Three motor leads, each 1.2 mm thick, run side by side along the underside of a quadcopter's arm and span 3.8 mm. This part holds them against the arm at one point, so that vibration and the rotor's wash can't pull them down into the propeller, whose blades pass about 15 mm below.

The arm is 3 mm aluminium. At this point it swells to 13 mm wide and has two 1.5 mm holes, 4.3 mm to each side of its centre line, countersunk to 2.3 mm on the top face. Nothing may stand above that face. The leads are already soldered when the part goes on. It stays on for the aircraft's life, outdoors from -20 to 60 °C. With eight on each aircraft, we need 80,000 a year.

The leads are already in place, so the part has to come up from below and close over them. I make it a small saddle with two pegs, moulded in PA6, which is tough and can be formed again by heat.

The channel is about 4.4 mm wide and 1.5 mm deep. That clears three 1.2 mm leads without pinching their insulation. The saddle is 3.2 mm long and hangs only 2.4 mm below the arm, far from the blades.

The pegs are 1.35 mm thick, an easy fit in the 1.5 mm holes. They are heat-staked into the countersinks, where each forms a cone that widens to 2.3 mm and ends flush with the top face. That needs no screw and can't shake loose, but a clip must be cut off to replace a lead.

The pegs are moulded plain, since 2.3 mm heads couldn't pass the 1.5 mm holes. They are 3.6 mm long, so that 0.6 mm stands above the arm until it is staked. Each cone holds 1.15 mm³, of which a peg that ends at the top face gives 0.57 mm³. The other 0.58 mm³ takes 0.4 mm more peg, and the last 0.2 mm flows into the play round the peg.

CAD program (CadQuery, mm):

```python
"""Wire clip, as moulded. Its plain pegs are then heat-staked flush into the arm's countersinks."""

import cadquery as cq

ARM_T = 3
PEG_Y = 4.3
PEG_HOLE = 1.5
PHASE_WIRE = 1.2


def both_sides(half):
    return [*((-x, y) for x, y in half), *half[::-1]]


PEG_L = ARM_T + 0.6  # what stands above the arm fills its countersink when staked
CLIP_W, CLIP_FOOT, CLIP_DEPTH, CLIP_WAY, PEG_D = 3.2, 0.9, PHASE_WIRE + 0.3, 3 * PHASE_WIRE + 0.8, PEG_HOLE - 0.15


def wire_clip_blank(peg_length):
    """A saddle under the arm, round the three motor leads. Origin on the arm's underside."""
    half = ((PEG_Y + 1.1, 0), (PEG_Y + 1, -CLIP_FOOT), (CLIP_WAY / 2 + 1.3, -CLIP_FOOT), (CLIP_WAY / 2 + 0.7, -CLIP_DEPTH - CLIP_FOOT))
    way = ((CLIP_WAY / 2 + 0.1, 0), (CLIP_WAY / 2, -CLIP_DEPTH))
    saddle = cq.Workplane("YZ").polyline(both_sides(half)).close().extrude(CLIP_W / 2, both=True)
    channel = cq.Workplane("YZ").polyline(both_sides(way)).close().extrude(CLIP_W, both=True)
    pegs = cq.Workplane("XY").pushPoints([(0, -PEG_Y), (0, PEG_Y)]).circle(PEG_D / 2).extrude(peg_length)
    return saddle.cut(channel).union(pegs)


result = wire_clip_blank(PEG_L)
```
